- Guards fingers and clothes from the inner half of a robot's left tyre.
- Datum: floor under mid-axle; x right, y forward, z up.
- Tyre: 230 diameter, axis at z 115, x −202 to −258.
- Body cover: ABS side wall, painted but left bare where the fender is bonded, about x −160 above the axle and −185 near its lower edge. It has two 2.5 holes at (y 38, z 258) and (y −114, z 210) for placing; the fender belongs to the cover and lifts off with it.
- Lower body and light strip stay behind. Their top edge is a plane through z 153 at y 0, falling 8° forward; they reach x −188.
- Load: someone leans on it with 250 N.
- Seen beside the silver head, whose colour it must match.
- 200 a year.

The guard is a deep, narrow shell with closed ends, which is hard to form from sheet, and its tool is small. So it is moulded in ABS, 2.5 thick, which bonds well to the cover's bare ABS. Its root is masked when it is painted in the head's silver.

It is a sector about the axle, 148 in radius, from 50° above straight ahead to 15° below level at the back. The outer face stands at x −235, over the tyre's inner half. Its lip has a radius of 122, 7 clear of the rubber.

The walls lean 1.5° for the mould, and the edges where core and cavity meet lean 4°. A notch inside x −200 frees the lower body, so the fender rises with the cover.

The root follows the cover, with two 2 mm pegs. At the top it stands out some 73. How the shell and its bond bear 250 N at the rim is to be tested.

CAD program (build123d, mm):

```python
"""Left fender."""

import functools
import math
from build123d import *

WHEEL_D = 230
AXLE_Z = WHEEL_D / 2
SEAM_Z, SEAM_SLOPE, STRIP_H = 141, 8, 12
SEAM = Pos(0, 0, SEAM_Z) * Rot(-SEAM_SLOPE, 0, 0)
WALL = 3
SKIN = 2.5
BOND = 0.1
DRAFT = 1.5
SHUT_OFF = 4
COVER = ((2, 188, -466, -130, 213), (14, 187, -464, -130, 211), (30, 183, -454, -140, 208), (48, 177, -435, -160, 205),
         (70, 173, -425, -180, 200), (120, 170, -415, -220, 175), (168, 167, -402, -240, 105), (205, 161, -381, -255, 5),
         (228, 148, -361, -265, -78), (244, 126, -337, -270, -150), (253, 94, -313, -270, -205), (257, 54, -291, -268, -236),
         (258, 18, -276, -267, -257)), (3.8, 3), True
HEAD_SLOPE, HEAD_STEP, HEAD_STEP_YS = 9, 19, (-55, -81)
HEAD_RIM = (0, 75, -84, 0, 76, HEAD_SLOPE, HEAD_STEP)
FENDER_R, FENDER_LIP_R, FENDER_X, FENDER_NARROW_X, FENDER_CORNER = 148, 122, 235, 200, 8
FENDER_ROOT, FENDER_NOTCH = 125, (100, 150)  # its form starts inside the cover; width and depth of the notch's cut
FENDER_FROM, FENDER_TO = 50, 195  # degrees up from straight ahead
PEG_D = 2
PEG_R = 148.5
PEG_ANGLES = (75, 140)
CUT = Mode.SUBTRACT


def circle_of(pcd, count, start=0, at=(0, 0)):
    turns = [math.radians(start + 360 * k / count) for k in range(count)]
    return [(at[0] + pcd / 2 * math.cos(t), at[1] + pcd / 2 * math.sin(t)) for t in turns]


def rounds(d, zs, points=((0, 0),), on=Plane.XY, mode=Mode.ADD):
    """Cylinders at points of a plane, between two heights above it."""
    with Locations(*(on.location * Pos(x, y, sum(zs) / 2) for x, y in points)):
        Cylinder(d / 2, abs(zs[1] - zs[0]), mode=mode)


def drafted(depth, angle=DRAFT):
    return depth * math.tan(math.radians(angle))


def eased(rows, count):
    """Rows at even steps, on curves that pass through the given ones and never overshoot them."""
    steps = [math.hypot(b[0] - a[0], max(abs(b[1] - a[1]), abs(b[2] - a[2]))) ** 0.7 for a, b in zip(rows, rows[1:])]
    rates = [[(v - u) / h for u, v in zip(a, b)] for a, b, h in zip(rows, rows[1:], steps)]
    slopes = [rates[0], *([2 * p * q / (p + q) if p * q > 0 else 0 for p, q in zip(a, b)] for a, b in zip(rates, rates[1:])), rates[-1]]
    out = []
    for i in range(count):
        s, k = i * sum(steps) / (count - 1), 0
        while k < len(steps) - 1 and s > steps[k]:
            s, k = s - steps[k], k + 1
        t, h = s / steps[k], steps[k]
        out.append([(1 + 2 * t) * (1 - t) ** 2 * a + t * (1 - t) ** 2 * h * p + t * t * (3 - 2 * t) * b + t * t * (t - 1) * h * q
                    for a, b, p, q in zip(rows[k], rows[k + 1], slopes[k], slopes[k + 1])])
    return out


def outline(row, fullness, count=48):
    """Points round one row, clockwise from its front; a fullness of 2 is an ellipse, 4 a full oval."""
    z, half, back, widest, front, slope, step = (*row, 0, 0)[:7]
    points = []
    for k in range(count):
        across, ahead = math.sin(2 * math.pi * k / count), math.cos(2 * math.pi * k / count)
        n = fullness[ahead > 0]
        r = (abs(across) ** n + abs(ahead) ** n) ** (-1 / n)
        y = widest + (front - widest if ahead > 0 else widest - back) * r * ahead
        t = min(1, max(0, (y - HEAD_STEP_YS[0]) / (HEAD_STEP_YS[1] - HEAD_STEP_YS[0])))
        points.append(Vector(half * r * across, y, z - drafted(y, slope) + step * t * t * (3 - 2 * t)))
    return points


def closed_curve(points):
    return Wire([Edge.make_spline(points, periodic=True, parameters=list(range(len(points) + 1)))])


@functools.cache
def skin(form, depth=0.0):
    """The solid that a form's rows enclose, or what is left of it at a depth under its surface."""
    rows, fullness, on_seam = form
    net = [outline(row, fullness) for row in eased(rows, 24)]
    up = Vector(0, 0, math.copysign(1, rows[-1][0] - rows[0][0]))
    sections = []
    for i, ring in enumerate(net):
        points = []
        for k, p in enumerate(ring):
            if i == len(net) - 1:
                inward = -up
            else:
                rise = (net[i + 1][k] - p).normalized() + (p - net[i - 1][k]).normalized() if i else up.rotate(Axis.X, -HEAD_SLOPE * (HEAD_RIM in rows))
                inward = ((ring[(k + 1) % len(ring)] - ring[k - 1]).cross(rise) * up.Z).normalized()
            points.append(p + inward * depth)
        sections.append(closed_curve(points))
    return Solid.make_loft([SEAM * s for s in sections] if on_seam else sections)


def spot(form, depth, start, way):
    """The tangent plane where a ray from inside leaves a form; its z points outward."""
    point, normal = skin(form, depth).find_intersection_points(Axis(start, way))[-1]
    return Plane(point, z_dir=normal if normal.dot(Vector(way)) > 0 else -normal)


def side(x):
    """A plane along the robot that looks to the right; its points are (y, z)."""
    return Plane.YZ.offset(x)


PEGS = [at for angle in PEG_ANGLES for at in circle_of(2 * PEG_R, 1, angle, (0, AXLE_Z))]


def fender_form(inset):
    """A sector about the axle that widens toward the body."""
    root, face, r = FENDER_ROOT, FENDER_X - inset, FENDER_R - inset
    with BuildPart() as form:
        with BuildSketch(Plane.XY.offset(AXLE_Z)) as section:
            Polygon((root, 0), (face, 0), (face, r), (root, r + drafted(face - root)), align=None)
            fillet(section.vertices().group_by(Axis.X)[-1].sort_by(Axis.Y)[-1], FENDER_CORNER - inset)
        revolve(axis=Axis((0, 0, AXLE_Z), (1, 0, 0)))
        for angle in (FENDER_FROM, FENDER_TO - 180):
            split(bisect_by=Plane(Pos(FENDER_X, 0, AXLE_Z) * Rot(angle, 0, 0) * Rot(0, -DRAFT, 0)).offset(inset))
        if inset:
            ends = form.faces().filter_by(GeomType.PLANE).filter_by(Axis.X, reverse=True)
            fillet([edge for edge in ends.edges() if edge.center().X > root + 1 and not all(edge in end.edges() for end in ends)], SKIN / 2)
    return form.part


def fender_reliefs():
    """The room for the wheel, and a notch that leaves the tub and the strip free."""
    (width, depth), reach = FENDER_NOTCH, FENDER_X - FENDER_ROOT
    with BuildPart() as reliefs:
        with Locations(Pos(FENDER_X - reach / 2, 0, AXLE_Z) * Rot(0, -90, 0)):
            Cone(FENDER_LIP_R, FENDER_LIP_R + drafted(reach, SHUT_OFF), reach)
        with BuildSketch(Plane(SEAM * Pos(FENDER_NARROW_X, 0, STRIP_H + 2) * Plane.XZ.location)):
            Polygon((0, 0), (-width, drafted(width, SHUT_OFF)), (-width, -depth), (-drafted(depth), -depth), align=None)
        extrude(amount=WHEEL_D, both=True)
    return reliefs.part


def fender_pegs():
    with BuildPart() as pegs:
        for y, z in PEGS:
            x = spot(COVER, 0, (0, y, z), (1, 0, 0)).origin.X
            rounds(PEG_D, (x - WALL, x + 1), [(y, z)], side(0))
    return pegs.part


way = -1

with BuildPart() as guard:
    add(fender_form(0))
    add(fender_form(SKIN), mode=CUT)
    add(fender_reliefs(), mode=CUT)
    add(skin(COVER, -BOND), mode=CUT)
    add(fender_pegs())
    if way < 0:
        mirror(guard.part, Plane.YZ, mode=Mode.REPLACE)

result = guard.part
```
